A shaft coupling turns at 3,000 rpm in an open-topped bracket, and this cover keeps fingers and chips away from it. Take the seat in the bracket as height 0. The opening is 62 wide, open at both sides, and 27 long between two solid plates whose tops are at 15. The cover should finish level with them.

Two M3 threads, 8 deep, lie in the seat at ±26.5 across, midway along. The coupling's top is 1.5 below the seat. Two screw heads, 7 across, stand 4 out of one plate at ±24.75, height 8.75. The cover comes off whenever the coupling is adjusted. There is no load beyond handling. We build 1,000 a year.

The plates already close both ends, so the cover is an arch with open ends: 62 wide, 15 high and 26.8 long, which leaves 0.1 mm at each plate down at the seat and, with the draft, 0.36 mm at the top. Walls are 2 mm, but about 1.5 mm round the screw holes and their notches. The ceiling at 13 passes over the neighbouring screw heads, whose tops reach 12.25.

Screws from the very top would be long and their heads would stand proud. I sink each into a notch 7.5 mm deep, open to the side. Below the notch a solid post carries the clamping force straight to the seat. An M3 x 12 then has 4.5 mm in the thread.

The part is moulded in ABS with 1 degree of draft. One half of the mould forms the inside and the screw holes, the other the outside and the notches, so it needs no slides.

CAD program (FreeCAD, mm):

```python
"""Coupling cover."""

import math

import FreeCAD as App
import Part
from FreeCAD import Vector

CLEAR = {2.5: 2.9, 3: 3.4, 4: 4.5, 5: 5.5}
DRAFT = 1  # degrees, on mouldings
BLOCK_W = 62
BLOCK_R = 3
WINDOW_L = 27
LID_H = 15
LID_WALL, LID_GAP = 2, 0.1
LID_SCREW_X, NOTCH_W, NOTCH_DEEP = 26.5, 6.5, 7.5
SIDES = (1, -1)


def drafted_block(length, width, height, radius):
    """A block that narrows upwards, its two top edges along Y rounded."""
    wires = []
    for z in (0, height):
        inset = z * math.tan(math.radians(DRAFT))
        x, y = length / 2 - inset, width / 2 - inset
        wires.append(Part.makePolygon([
            Vector(-x, -y, z), Vector(x, -y, z), Vector(x, y, z), Vector(-x, y, z), Vector(-x, -y, z),
        ]))
    block = Part.makeLoft(wires, True, True)
    edges = [e for e in block.Edges
             if abs(e.CenterOfMass.z - height) < 1e-4 and abs(e.CenterOfMass.y) < 1e-4]
    return block.makeFillet(radius, edges)


def drafted_slots(width, foot, height):
    """A slot at each screw that widens upwards, round at the screw and running out past the end of the cover."""
    r1 = width / 2
    r2 = r1 + height * math.tan(math.radians(DRAFT))
    centre = Vector(LID_SCREW_X, 0, foot)
    nose = Part.makeCone(r1, r2, height, centre, Vector(0, 0, 1), 180)
    nose.rotate(centre, Vector(0, 0, 1), 90)
    profile = Part.makePolygon([
        Vector(LID_SCREW_X, -r1, foot),
        Vector(LID_SCREW_X, r1, foot),
        Vector(LID_SCREW_X, r2, foot + height),
        Vector(LID_SCREW_X, -r2, foot + height),
        Vector(LID_SCREW_X, -r1, foot),
    ])
    slot = nose.fuse(Part.Face(profile).extrude(Vector(10, 0, 0))).removeSplitter()
    other = slot.copy()
    other.rotate(Vector(0, 0, 0), Vector(0, 0, 1), 180)
    return [slot, other]


def coupling_cover_body():
    return drafted_block(BLOCK_W, WINDOW_L - 2 * LID_GAP, LID_H, BLOCK_R)


def coupling_cover_room():
    """The hollow of the coupling cover, open at both ends, with two bored screw bosses standing in it."""
    ceiling = LID_H - LID_WALL
    room = drafted_block(BLOCK_W - 2 * LID_WALL, WINDOW_L + 4, ceiling, BLOCK_R - LID_WALL)
    for width, foot in ((NOTCH_W, 0), (NOTCH_W + 3, LID_H - NOTCH_DEEP - LID_WALL)):
        for slot in drafted_slots(width, foot, LID_H - foot):
            room = room.cut(slot)
    bores = [
        Part.makeCone(CLEAR[3] / 2 + 0.1, CLEAR[3] / 2, LID_H - NOTCH_DEEP, Vector(s * LID_SCREW_X, 0, 0))
        for s in SIDES
    ]
    return room.multiFuse(bores).removeSplitter()


cover = coupling_cover_body().cut(coupling_cover_room())
for notch in drafted_slots(NOTCH_W, LID_H - NOTCH_DEEP, NOTCH_DEEP):
    cover = cover.cut(notch)

result = cover.removeSplitter()
Part.show(result)
```
